Inside a robot's forearm, a long hollow shaft carries torque from the elbow to the gear that bends the wrist. Two toothed ends of 42CrMo4 steel exist already; you design the piece between them.

Take the rear face of the front end's collar as datum. The other end's collar face lies 474 mm behind it. Each collar is 30 mm in diameter, and from each a spigot of 24.96 mm reaches 18 mm inward. The ends are joined to your part for good.

A second shaft of 16 mm runs through the middle and turns at its own speed. Around the outside at least 52 mm of bore is free. Peak torque is 27 N m, either way, at up to 2,200 rpm. Wind-up should stay below 0.5°. The forearm is dry inside. 1,500 a year.

Precision steel tube, 30 × 2.5 mm, needs little work. At its nominal 25 mm the bore takes the spigots with 0.04 mm of play, and its outside is flush with the collars, which gives a plain weld seam all round. Drawn tube of this size can be 0.08 mm off in the bore, though, and the tightest would be 0.04 mm too small for the spigots. So it is sawn to 474 mm, and both mouths are reamed to 25 mm, 20 mm deep. The widest bore leaves 0.12 mm of play, which still centres the ends within 0.06 mm.

Strength is no issue: 27 N m gives 16 × 27,000 × 30 / (π × (30⁴ − 25⁴)) = 10 MPa in S355 steel. Stiffness matters more, and the tube winds up by about 0.22° at peak, under half of what is allowed. The inner shaft has 4.5 mm of clearance all round, and the surrounding bore leaves 11 mm outside.

S355 welds readily, but the 42CrMo4 of the ends hardens beside a cold weld and can crack. The joints are therefore preheated to about 250 °C and left to cool slowly after welding. The tube is blackened after that, which is enough in a dry forearm.

CAD program (build123d, mm):

```python
"""Bend drive tube."""

from collections import namedtuple
from build123d import *

def tip_d(module, teeth):
    return module * (teeth + 2)


Splines = namedtuple("Splines", "module teeth bore long funnel")  # 20 degree involute, sliding on its flanks, packed with grease
J5_SPLINE = Splines(1, 28, 27, 18, 4)
SPLINE_NECK = 10
Drive = namedtuple("Drive", "spline near far wall bore")  # a tube with a splined end welded into each mouth; near and far: behind the wrist centre
J5_DRIVE = Drive(J5_SPLINE, 256, 806, 2.5, 20)
END_COLLAR = 10


def tube_size(drive):
    """Diameter, how far the ends stand out, and length."""
    out = drive.spline.long + SPLINE_NECK + END_COLLAR
    return round(tip_d(drive.spline.module, drive.spline.teeth)), out, drive.far - drive.near - 2 * out


drive = J5_DRIVE

d, _, long = tube_size(drive)
with BuildPart() as tube:
    with BuildSketch():
        Circle(d / 2)
        Circle(d / 2 - drive.wall, mode=Mode.SUBTRACT)
    extrude(amount=long)

result = tube.part
```
